- Closes one long side of a small robot's chassis and carries two wheel-bearing housings.
- Datum: x = 0 midway between the axles, z = 0 on the floor.
- Bearing housings: body 58 across, four M6 screws at ±32 along x and ±23 along z, into a nut plate 84 long, 68 high and 6 thick inside. Front one at x = 256, z = 165. Rear one at x = -256, z = 165; it must move 3 forward and 1 back to fit and tighten a belt.
- The belt's jack is held by two M5 screws at x = -195, z = 152 and 178.
- Belly underside at z = 125, belly 3 thick; roof top at z = 354.
- End covers, flush with the edge, run through (330, 125), (410, 180), (410, 250) and (275, 354), and likewise at the rear. Outer bend radius at the nose: 9.
- M5 accessory threads at (±245, 332), (-99, 284) and (-99, 227).
- Loads: 590 N on one wheel, 70 outside the plate; belt pull 2.5 kN between the housings, 55 inside the plate's middle.
- Wet, stony floors. Two a year.

Everything this plate needs lies in one plane, so it is a flat laser-cut blank of 5052, which welds well to belly and roof. Its outline follows the end covers, with 9 mm corners at the nose to match their bends.

It is 4 mm thick. Belt pull squeezes it little: across the front bearing hole 171 mm of height remains, and 2,500 N / (171 x 4) is under 4 MPa. But the belt runs 55 mm inside the plate, so it also bends it, by 2,500 x 55 = 138 N m at each housing; the wheel's 590 x 70 gives 41. Alone, the plate would see 137,500 / (229 x 4² / 6) = 225 MPa, more than the 193 at which 5052-H32 yields. The belly, welded on just under the housings, has to take that moment: over the nut plate's 84 mm its seam carries up to 6 x 137,500 / 84² = 117 N/mm, or 39 MPa in 3 mm, and welded 5052 yields at 65 or more. So that seam must run unbroken past both housings and go through the belly's full 3 mm. It is welded from below and dressed flush: inside, the nut plates end 3 mm above the belly, and a fillet with a throat of 3 mm has legs of 4.2. The thickness serves the wheel's bending moment and the welds.

The front housing gets a round hole of 58.3 and four of 6.6. At the rear the same openings are 4 mm longer and centred at x = -255, which gives 3 forward and 1 back.

Threads cut in 4 mm of soft sheet would be short. Six holes of 6.4 therefore take pressed-in M5 nuts: two for the jack, four for accessories. The edges are broken on both sides before welding and powder coating.

The part in CadQuery (millimetres):

```python
"""Side plate."""

import cadquery as cq


def corners(x, y, about=(0, 0)):
    return [(about[0] + i * x, about[1] + j * y) for i in (1, -1) for j in (1, -1)]


CLEAR = {3: 3.4, 4: 4.5, 5: 5.5, 6: 6.6, 8: 9}
CLINCH = {4: (5.4, 7.9, 2), 5: (6.4, 8.7, 2)}  # self-clinching nuts: shank, body, height
HOUSING_D = 58
AXLE_X = 256
AXLE_Z = 165
HOUSING_SCREWS = corners(32, 23)
SLACKEN, TIGHTEN = 3, 1  # the rear housings slide so far forward and back
JACK_X = -195
JACK_SCREWS = ((0, 13), (0, -13))
SIDE_Y = 210
SIDE_T = 4
BELLY_Z = 125
ROOF_Z = 354
ROOF_X = 275
NOSE_X = 410
NOSE_TOP = 250
NOSE_LOW = 180
BELLY_X = 330
COVER_T = 2
COVER_R = 7
SIDE_SCREWS = [(-245, 332), (245, 332), (-99, 284), (-99, 227)]  # x, z; they shut the threads for accessories


def both_sides(half):
    """Half an outline and its image in x = 0."""
    return [*half, *((-x, z) for x, z in reversed(half))]


def shifted(points, by):
    return [(x + by[0], y + by[1]) for x, y in points]


SIDE_NUTS = shifted(JACK_SCREWS, (JACK_X, AXLE_Z)) + SIDE_SCREWS


def side_blank():
    """The rear axle's housing sits in slots."""
    slide, rear = SLACKEN + TIGHTEN, ((SLACKEN - TIGHTEN) / 2 - AXLE_X, AXLE_Z)
    plate = (
        cq.Workplane("XZ", origin=(0, SIDE_Y, 0))
        .polyline(both_sides([(BELLY_X, BELLY_Z), (NOSE_X, NOSE_LOW), (NOSE_X, NOSE_TOP), (ROOF_X, ROOF_Z)]))
        .close()
        .extrude(SIDE_T)
        .edges("|Y and <Z")
        .fillet(6)
        .edges("|Y and (<X or >X)")
        .fillet(COVER_R + COVER_T)
    )
    for d, points in ((HOUSING_D + 0.3, [(0, 0)]), (CLEAR[6], HOUSING_SCREWS)):
        plate = (
            plate.pushPoints(shifted(points, (AXLE_X, AXLE_Z)))
            .circle(d / 2)
            .cutBlind(SIDE_T)
            .pushPoints(shifted(points, rear))
            .slot2D(d + slide, d)
            .cutBlind(SIDE_T)
        )
    return plate.pushPoints(SIDE_NUTS).circle(CLINCH[5][0] / 2).cutBlind(SIDE_T)


result = side_blank()
```
